A sprung flap closes the slot through which a dispenser's source tray slides out, and the tray itself pushes it open. It turns on a 4 mm rod 7.5 mm behind the housing's front face, between side panels 166.8 mm apart; the 2 mm housing wall ends 21 mm above the rod, the next door begins 29 mm below it, a second 4 mm rod lies 9 mm behind the first, and a spring 6.5 mm across, coiled round the first rod, shuts the flap with up to 65 N·mm. The tray is 160 mm wide and 10 mm thick with its top 17 mm below the rod, and carries a plate 128 mm wide whose open wells rise to 5.6 mm below the rod and must never be touched; 200 a year, wiped with ethanol.

The flap must ride on the moving tray and yet stay off the wells. Two cams do this, 8 mm wide at the outer ends, where they run on the tray's margins beside the plate. They hold the flap about 82 degrees open, with its lower edge level with the rod and so 5.6 mm above the wells. The spring presses them down with only about 65 N·mm / 20 mm = 3 N, and an R2 corner lets them slide.

I mill the flap from 6061-T6 plate, as panel, eyes and cams then come in one piece and keep their positions. The panel is 165 x 48 mm and 3.5 mm thick, which leaves the spring room behind it, and has 1 mm gaps above and below.

A lip along the top reaches 2 mm behind the housing wall and stops the flap flush when shut. Opened by hand, it stops at 90 degrees, where two pads meet the second rod.

The part in CadQuery (millimetres):

```python
"""Upper door."""

import cadquery as cq

WALL = 2
SEAM = 1
OPENING_H = 131
OPENING_Z = 113.5
DOOR_W, DOOR_T, DOOR_SPLIT = 165, 3.5, 129.5
DOOR_Y = 7.5
UPPER_Z = 158
ANCHOR = 9
ROD_D = 4
CHEEK = 8
CAM = (14, -24)
CAM_R = 2
SIDES = (-1, 1)


def block(xs, ys, zs):
    size = [abs(b - a) for a, b in (xs, ys, zs)]
    return cq.Workplane("XY").box(*size, centered=False).translate((min(xs), min(ys), min(zs)))


def door(short, long):
    """A flap about its rod: the long side swings out, the short side in."""
    part = (
        cq.Workplane("XZ", origin=(0, -DOOR_Y, (short - long) / 2))
        .rect(DOOR_W, short + long)
        .extrude(-DOOR_T)
        .edges("|Y")
        .fillet(2)
        .faces("<Y")
        .edges()
        .chamfer(0.5)
    )
    back = DOOR_T - DOOR_Y
    part = part.union(block((-DOOR_W / 2, DOOR_W / 2), (WALL - DOOR_Y, back), (short - 2, short + 3)))  # lip that shuts on the shell
    for s in SIDES:  # eyes, and pads that stop on the anchor rod
        across = (s * (DOOR_W / 2 - CHEEK), s * DOOR_W / 2)
        part = part.union(block(across, (back, 4), (-4, 4)))
        part = part.union(block(across, (back, -ROD_D / 2), (4, ANCHOR + 3)))
    rod = cq.Workplane("YZ").circle(ROD_D / 2 + 0.1).extrude(DOOR_W, both=True)
    return part.cut(rod)


result = door(OPENING_Z + OPENING_H / 2 - SEAM - UPPER_Z, UPPER_Z - DOOR_SPLIT - SEAM / 2)
# cams ride on the source tray and hold the door over the wells
for s in SIDES:
    cam = block((s * (DOOR_W / 2 - CHEEK), s * DOOR_W / 2), (DOOR_T - DOOR_Y, CAM[0]), (CAM[1], -4))
    result = result.union(cam.edges(">Y and <Z").fillet(CAM_R))
```
